Two springs pull a curtain robot's clamping arm down through this sliding piece. In mm from the spring box's centre on the body's side, with the piece at its lowest: x outward, y across, z up.

- Box: side walls y ±9.5, floor x −9.4, lower stop z −29.8, middle divider 1 thick (1.2 at the floor), up to x −0.45.
- Cover ribs at x 4.5, y ±4.3.
- Travel 31, until the top meets a bar at z 28.5; 100 N there.
- Arm: T foot 11 wide, x 1.1 to 4.3, z −17 to −13, with a 6.5 stem above. It is laid in from outside.
- Springs: 8.4 across, axes x −4.8, y ±4.95, lower ends z −27.4, up to 25 N each.
- Guide blades through the springs: 1.3 thick, x −7.9 to −2.6, with hooks to x −1.6 below z −28.6. These must hold this piece against the springs before it enters the box.
- Greased, indoors, 200,000 a year.

It slides under a steady side load, so it is moulded in acetal. Stops and travel fix its length at 27.3 mm. A width of 18.6 mm leaves 0.2 mm at each wall, and the same play lies in front and behind.

The arm's foot drops into a T-shaped pocket with 0.15 mm around it. The cover closes the pocket, so no pin is needed. A 1.3 mm plate remains behind the foot.

The springs stand on two feet that reach inward to x −9. At full travel each foot's root bends under 25 N × 4.55 mm; over 7.3 mm³ that is about 16 MPa.

Slots 1.8 mm wide let the guide's blades through the feet. They reach 1 mm further out at the bottom for the hooks, which catch the feet and keep the springs squeezed. Cored pockets thin the body between ribs that run on the cover.

The model, in CadQuery:

```python
"""Slider, drawn 3 mm above its lowest place."""

import cadquery as cq

DRAFT = 0.6  # degrees, the least on deep moulded walls
FOOT_W, FOOT_LOW, FOOT_HIGH = 11, -14, -10  # the arm's T foot
RETRACT, STROKE = 3, 28
SHANK_W = 6.5
BOX_Y = 10.8
BOX_Z = 31.8
BOX_WALL = 1.3
BOX_END_WALL = 2
DIVIDER_T = 1
ROOM_Y, ROOM_Z = BOX_Y - BOX_WALL, BOX_Z - BOX_END_WALL
SLIDE_PLAY, RAIL_Y = 0.2, 4.3
SLIDER_IN, SLIDER_OUT, SLIDER_PLATE, SLIDER_FOOT = -0.25, 4.3, 1.3, 2.4
SPRING_X, SPRING_Y = -4.8, 4.95  # two springs side by side for each arm
GUIDE_T = 1.3
BLADE_T = 1.3
BLADE_OUT = SPRING_X + 2.2
HOOK, HOOK_H, HOOK_PLAY = 1, 1.2, 0.3  # the blades' hooks keep the springs squeezed until the box takes over
SLIDER_LOW, SLIDER_TOP = RETRACT - ROOM_Z, ROOM_Z - GUIDE_T - STROKE
ARM_SPRING = dict(wire=0.8, outer=8.4, active_coils=22.5, free_length=84, fitted_length=ROOM_Z - GUIDE_T - SLIDER_LOW - SLIDER_FOOT)
BOTH = (1, -1)


def block(x0, x1, y0, y1, z0, z1, radius=0):
    """A drafted block by its limits, full size at x0 and narrowing towards x1."""
    profile = cq.Sketch().rect(abs(y1 - y0), abs(z1 - z0))
    if radius:
        profile = profile.vertices().fillet(radius).reset()
    return (
        cq.Workplane("YZ", origin=(x0, (y0 + y1) / 2, (z0 + z1) / 2))
        .placeSketch(profile)
        .extrude(x1 - x0, taper=DRAFT)
    )


half, wall, fit = ROOM_Y - SLIDE_PLAY, 1.2, 0.15
part = block(SLIDER_IN, SLIDER_OUT, -half, half, SLIDER_LOW, SLIDER_TOP, 0.6)

floor = SLIDER_IN + SLIDER_PLATE
part = part.cut(block(SLIDER_OUT, floor, -FOOT_W / 2 - fit, FOOT_W / 2 + fit, FOOT_LOW - fit, FOOT_HIGH + fit))  # pocket for the arm's foot
part = part.cut(block(SLIDER_OUT, floor, -SHANK_W / 2 - fit, SHANK_W / 2 + fit, FOOT_LOW, SLIDER_TOP + 1))
part = part.cut(block(SLIDER_OUT, floor, wall / 2 - RAIL_Y, RAIL_Y - wall / 2, SLIDER_LOW + wall, FOOT_LOW - 1.5, 0.5))  # coring, between ribs that run on the cover's rails
for side in BOTH:
    for low, high in ((SLIDER_LOW + wall, FOOT_LOW - 1.5), (FOOT_HIGH + 2, SLIDER_TOP - wall)):
        part = part.cut(block(SLIDER_OUT, floor, side * (RAIL_Y + wall / 2), side * (half - wall), low, high, 0.5))

# the springs stand on these two feet
toe = SPRING_X - ARM_SPRING["outer"] / 2
for side in BOTH:
    part = part.union(block(SLIDER_IN, toe, side * (DIVIDER_T / 2 + 0.25), side * (half - 0.3), SLIDER_LOW + 0.1, SLIDER_LOW + SLIDER_FOOT))

for high, reach in ((SLIDER_FOOT + 1, BLADE_OUT), (HOOK_H + HOOK_PLAY, BLADE_OUT + HOOK)):  # slots for the guide's blades, and room for their hooks
    for side in BOTH:
        part = part.cut(
            block(
                toe,
                reach + SLIDE_PLAY,
                side * (SPRING_Y - BLADE_T / 2 - 0.25),
                side * (SPRING_Y + BLADE_T / 2 + 0.25),
                SLIDER_LOW - 1,
                SLIDER_LOW + high,
            )
        )

result = part
```
